Where the folded plastic lid of an outdoor robot's case has its upper left rear corner, the folds leave a hole about 12 mm wide, and this piece must close it and take the knocks of doorways and van floors. Take as datum the point where the outer planes of left wall, rear wall and top flap would meet: the sheet is 2.5 mm thick and bent to a 10 mm outer radius, the flap reaches 34 mm forward from the rear wall, and beyond it the roof lies 2.6 mm lower; the lid's edge runs 54.25 mm to the right of the left face. It sees sun, rain and road dirt, and ten are needed a year.

A double-curved shell with a step inside would need a mould or long milling. Ten a year suit powder-printed PA12, dyed dark grey.

The cap follows the sheet's outside with a 2.5 mm wall and 12.5 mm outer edges. On top it thickens to 5.1 mm beyond the flap. This fills the 2.6 mm step, so the cap sits solid and its outside stays level.

Its outline is an arc of 65 mm radius on each face. That covers the open corner and leaves room for rivets in sound sheet. The cap is cut off in line with the lid's edge, so it comes away with the lid.

Five 4 mm rivets hold it, two each in the rear and top faces and one in the side. The top ones are set 0.5 mm into the surface.

The part in CadQuery (millimetres):

```python
"""Lid cap A."""

import cadquery as cq

RIVET_HOLE = 4.2
CASE_W = 166
CASE_T = 2.5
CASE_R = 10
FLAP_L = 34
FLAP_GAP = 0.1
SEAM_X = 28
SEAM_GAP = 1.5
CAP_T, CAP_R = 2.5, 65
CAP_RIVETS = {"end": [(25, 40), (47.5, 14)], "top": [(24, 39), (47.5, 19)], "side": [(40, 40)]}  # from the corner
TOP_RIVET_SINK = 0.5

RIM_X = SEAM_X + SEAM_GAP / 2


def block(xs, ys, zs):
    size = (xs[1] - xs[0], ys[1] - ys[0], zs[1] - zs[0])
    return cq.Workplane("XY").box(*size, centered=False).translate((xs[0], ys[0], zs[0]))


def corner(out, top):
    solid = block((-2 * CAP_R, out), (-2 * CAP_R, out), (-2 * CAP_R, top))
    return solid.edges().fillet(CASE_R + out)


def cap_rivets(face):
    """The rivets on one face of the corner cap, from the corner of the shell."""
    return [(-a, -b) for a, b in CAP_RIVETS[face]]


def corner_cap():
    """Its origin is the shell's corner; it is thicker where no flap lies under it."""
    over_flap = corner(0, 0).intersect(block((-CAP_R, 1), (-FLAP_L - 0.3, 1), (-CAP_R, 1)))

    cap = corner(CAP_T, CAP_T)
    for plane in ("YZ", "XZ", "XY"):
        cap = cap.intersect(
            cq.Workplane(plane).center(CAP_T, CAP_T).circle(CAP_R).extrude(2 * CAP_R, both=True)
        )
    cap = cap.cut(corner(0, -CASE_T - FLAP_GAP)).cut(over_flap)
    cap = cap.intersect(block((RIM_X - CASE_W / 2, CAP_R), (-2 * CAP_R, CAP_R), (-2 * CAP_R, CAP_R)))

    end = (
        cq.Workplane("XZ", origin=(0, CAP_T, 0))
        .pushPoints(cap_rivets("end"))
        .circle(RIVET_HOLE / 2)
        .extrude(6)
    )
    side = (
        cq.Workplane("YZ", origin=(CAP_T, 0, 0))
        .pushPoints(cap_rivets("side"))
        .circle(RIVET_HOLE / 2)
        .extrude(-6)
    )
    return (
        cap.cut(end)
        .cut(side)
        .copyWorkplane(cq.Workplane("XY", origin=(0, 0, CAP_T)))
        .pushPoints(cap_rivets("top"))
        .cboreHole(RIVET_HOLE, 8, TOP_RIVET_SINK, 6 + TOP_RIVET_SINK)
    )


result = corner_cap()
```
